In a robot's hollow joint, a tube fixed to the output runs back through the gear and the rotor. It brings the output's angle to an encoder and guides the cables. Heights run from the output housing's outer end face toward the motor.

Requirements:
- Output housing: a bore of 14.55 mm from 0 to 4 mm holds the tube and must locate it lengthwise.
- An O-ring of 15 mm inside diameter seals on it at 45.4 mm, and a lip seal for a 15 mm shaft at 56 to 59 mm. Grease lies between them.
- A plain bush for a 15 mm f7 shaft steadies it from 113.5 to 121.5 mm. Lip seal and bush turn round it at up to 3,000 rpm.
- The encoder ring slides over the far end, rests on it at 132.5 mm, and is held by an M3 set screw at 130.9 mm.
- A plug 7 mm across must pass beside a 4.5 mm cable.
- 400 a year.

Seal and bush both run on this surface, at π × 0.015 × 50 = 2.4 m/s, so it must be smooth, round and free of rust. I turn the tube from 304 stainless steel and grind it to 14.98 mm, inside f7 for 15 mm.

The cables set the bore. Plug and cable side by side need 7 + 4.5 = 11.5 mm; 13 mm passes them and leaves a 1 mm wall, which also backs the set screw.

At the output end the tube steps down to 14.5 mm over 4 mm. That leaves 0.025 mm all round in the housing's bore for adhesive, and the shoulder stops against the housing, so the bond doesn't decide the length. This matters because the far end, at 132.5 mm, sets the encoder ring's gap. That end tapers over its last millimetre to lead the ring, bush and seals on, and the bore's edges are broken for the cables.

The model, in build123d:

```python
"""Sensor tube large. z points toward the motor; the output housing's outer end face lies at z = -54."""

from types import SimpleNamespace
from build123d import *

BRAKE_BODY = 17
BRAKE_KNOB = 22
MOTOR_FROM = 17.5
TUBE_STEP = 0.25
TUBE_PLAY = 0.01                     # off the sensor tube's radius: the wrapped bush runs on an f7 shaft
BOARD_THICK = 1.6
STAR_THICK = 2
WAVE_FITTED = 2.5


def drive_size(**sizes):
    """A drive's sizes (radii, unless named otherwise), with the levels that follow from them. Bolt circles are (radius, count, thread, length, first angle)."""
    d = SimpleNamespace(**sizes)
    d.floor = MOTOR_FROM + 1 + d.ball[2]
    d.stator_from = d.floor + 1.5
    d.stator_to = d.stator_from + d.stator_length
    d.collar_from = d.stator_to - 4
    d.star_from = d.stator_to + 1
    d.collar_to = d.star_from - WAVE_FITTED
    d.top = d.star_from + STAR_THICK + 2.5
    d.hub_to = d.top + d.ball[2] + 0.5
    d.board = d.hub_to + 5.5
    d.face = d.board + BOARD_THICK
    d.tube_to = d.board + 9
    d.unlock = d.top + 3 + (BRAKE_BODY + BRAKE_KNOB) / 2
    d.lead = (d.stator + d.rim) / 2
    d.cover_bolts = (d.lead, 3, 2.5, 8, 30)
    return d


LARGE = drive_size(name="large", gear=20, ratio=120, rated=87, peak=113, speed=150, tube=7.5, tube_wall=1, roller=(30, 38), spline=35, flex=25.4, boss=16,
                   waist=9.7, seal=21, far=20, end=-54,
                   stator=34, stator_length=24, rotor=16.5, housing=36.5, rim=38.5, flange=45.5, ball=(10, 16, 7), ball_name="6804", ball_ring=11.9, brake=26,
                   clamp=45, sunk=0, spring=(12.3, 15, 0.7), tube_seal=10.5,
                   flex_bolts=(12, 8, 4, 14, 0), far_bolts=(15.5, 8, 4, 10, 22.5), spline_bolts=(31, 12, 3, 12, 0), clamp_bolts=(42.2, 6, 3, 20, 0),
                   motor_bolts=(42, 4, 3, 8, 45))


def lathe(points):
    """Revolves a (radius, z) outline in the part being built."""
    revolve(Face(Wire.make_polygon([(r, 0, z) for r, z in points])), Axis.Z)


def sensor_tube_outline(d):
    """Bonded into the output housing up to its shoulder; ground, for its seals and its bush."""
    bore, step, ground = d.tube - d.tube_wall, d.tube - TUBE_STEP, d.tube - TUBE_PLAY
    return [(bore + 0.2, d.end), (step, d.end), (step, d.end + 4), (ground, d.end + 4), (ground, d.tube_to - 1), (d.tube - 0.3, d.tube_to),
            (bore + 0.2, d.tube_to), (bore, d.tube_to - 0.2), (bore, d.end + 0.2)]


d = LARGE

with BuildPart() as pipe:
    lathe(sensor_tube_outline(d))

result = pipe.part
```
